A pool robot's intake flap needs a soft edge that closes the gap to its seat, so that dirt stays in the bag when the pumps stop. Take the hinge axis as datum. The flap has a dovetail groove that opens 16.3 mm out and runs 3 mm back toward the hinge; it is 1.42 high at the mouth, from 2.04 above the axis, and 2.12 at its floor. The seat is a flat ledge 2 mm above the axis, from 21.6 to 32.6 out. Side cheeks stand 164.5 apart. The flap swings up 70° with the flow and falls back by its own weight. Shut, it rests on the seat by this soft edge alone. Lifted out full, the robot puts up to 2.5 kPa on the shut flap. Chlorinated water, up to 35 °C; 4,000 needed a year.

The section is the same all along, so an extruded strip cut to length does it, with no mould. EPDM stands chlorine and stays soft in cold water.

The root is a dovetail 0.08 larger than the groove, 1.5 at the neck and 2.2 at its floor. It slides in from the end and grips without glue, so a worn lip can be pulled out and replaced. The tongue is 1.5 thick and lies level with the seat. It reaches 26.6 from the hinge, which gives 5 mm of overlap on the ledge.

Only 5.3 mm spans free between groove and seat, but the lip also holds up the flap's free edge. At 2.5 kPa over the 21.6 mm from hinge to seat, the ledge bears 0.027 N per mm of length, and the bending stress at the groove is about 0.3 MPa. In EPDM of 60 Shore A, with a modulus of about 4 MPa, the flap's edge sinks about 0.7 mm. With 5 mm of overlap, the lip doesn't get pushed through. A length of 163.7 leaves 0.4 at each cheek, and the flap can fall shut without rubbing.

The part in CadQuery (millimetres):

```python
"""Flap lip. The origin is on the hinge axis, which runs along Z; Y is up, and the lip reaches out toward -X."""

import cadquery as cq

intake_from = 2.5
intake_to = 172
throat_out = 60.3
cheek_t = 2.3
seat_z = 30.5
lip_in = 50
lip_t = 1.5
hinge_x = 76.6
hinge_z = 28.5
valve_length = intake_to - intake_from - 0.4


def dovetail(grow):
    """The root of the flap's lip, about the hinge."""
    nose, low = throat_out - hinge_x, seat_z - hinge_z
    return [(nose, low + lip_t + grow), (nose + 3, low + lip_t + 0.35 + grow), (nose + 3, low - 0.35 - grow), (nose, low - grow)]


def lip_section():
    tip, low = lip_in - hinge_x, seat_z - hinge_z
    return [(tip, low + lip_t), (tip, low), *reversed(dovetail(0))]


flap_length = valve_length - 2 * cheek_t - 0.8

lip = cq.Workplane("XY").polyline(lip_section()).close().extrude(flap_length / 2, both=True)

result = lip
```
